- A mower's cutting deck hangs on cranks. This one turns an actuator's push into lift at a front corner.
- Datum: the pivot, where a hub of 26 mm outside diameter is welded in.
- Lever, upward: a welded boss of 18 mm at radius 95 takes the actuator's rod, whose centre line lies 28 mm outboard of this piece's middle. On the same line an M8 tie rod hooks in at radius 62, and a 20 mm cross tube, welded in, joins the opposite crank at radius 38.
- Arm, rearward: a 14 mm sleeve on the deck at radius 202, 127 degrees from the lever. The arm turns on it.
- The crank swings 55 degrees.
- Load: 501 N from the actuator when standing, 1,500 N when it stalls with the deck held. A jam that puts both actuators on one arm need not be survived without bending.
- Wet grass. 1,000 a year.

One flat plate can carry all the joints. Laser cutting places every hole in one setting, and the holes then locate the hub, boss and cross tube for welding.

The stall sets the section. It gives 1,500 N × 95 mm = 142 N m, or 705 N at the arm's end. The arm is 26 mm wide and 6 mm thick. Beside the hub it sees 705 × 187 / 676 = 195 MPa. S355 leaves a margin of nearly two there.

The lever is 34 mm wide because the 20.2 mm hole for the cross tube takes most of its middle. It keeps 6.9 mm of steel on each side, at 94 MPa. The rod's 28 mm offset also twists the lever, with about 115 MPa in shear.

The plate widens to 40 mm round the hub and 30 mm round the deck sleeve, whose 14.4 mm hole lets the arm turn. The crank is powder coated after welding.

The model, in build123d:

```python
"""Front crank. Its holes locate the rod's boss and the cross bar for welding."""

import math
from build123d import *

SLIP = 0.2  # of a piece in the cut hole or slot that locates it for welding
BAR_D = 20
LEVER, LEVER_LEAN, TIE_R, CROSS_R = 95, 15, 62, 38
ARM, ARM_DROP, ARM_W, LEVER_W, CRANK_T = 202, 22, 26, 34, 6
CRANK_HUB_D = 26
TIE_D = 8
SLEEVE_D = 14
BOSS_D = 18


def polar(r, degrees):
    return (r * math.cos(math.radians(degrees)), r * math.sin(math.radians(degrees)))


ROD_POINT, TIE_POINT, CROSS_POINT = (polar(r, 90 - LEVER_LEAN) for r in (LEVER, TIE_R, CROSS_R))
ARM_POINT = polar(ARM, 180 + ARM_DROP)
points = [(ROD_POINT, BOSS_D + SLIP), (TIE_POINT, TIE_D + 0.4), (CROSS_POINT, BAR_D + SLIP)]
lever_w = LEVER_W
arm = Edge.make_line((0, 0), ARM_POINT)

with BuildPart() as crank:
    with BuildSketch():
        SlotArc(arm, ARM_W)
        SlotArc(Edge.make_line((0, 0), points[0][0]), lever_w)
        Circle(CRANK_HUB_D / 2 + 7)
        with Locations(ARM_POINT):
            Circle(ARM_W / 2 + 2)
            Circle(SLEEVE_D / 2 + 0.2, mode=Mode.SUBTRACT)
        Circle(CRANK_HUB_D / 2 + 0.1, mode=Mode.SUBTRACT)
        for point, d in points:
            with Locations(point):
                Circle(d / 2, mode=Mode.SUBTRACT)
    extrude(amount=CRANK_T)

result = crank.part
```
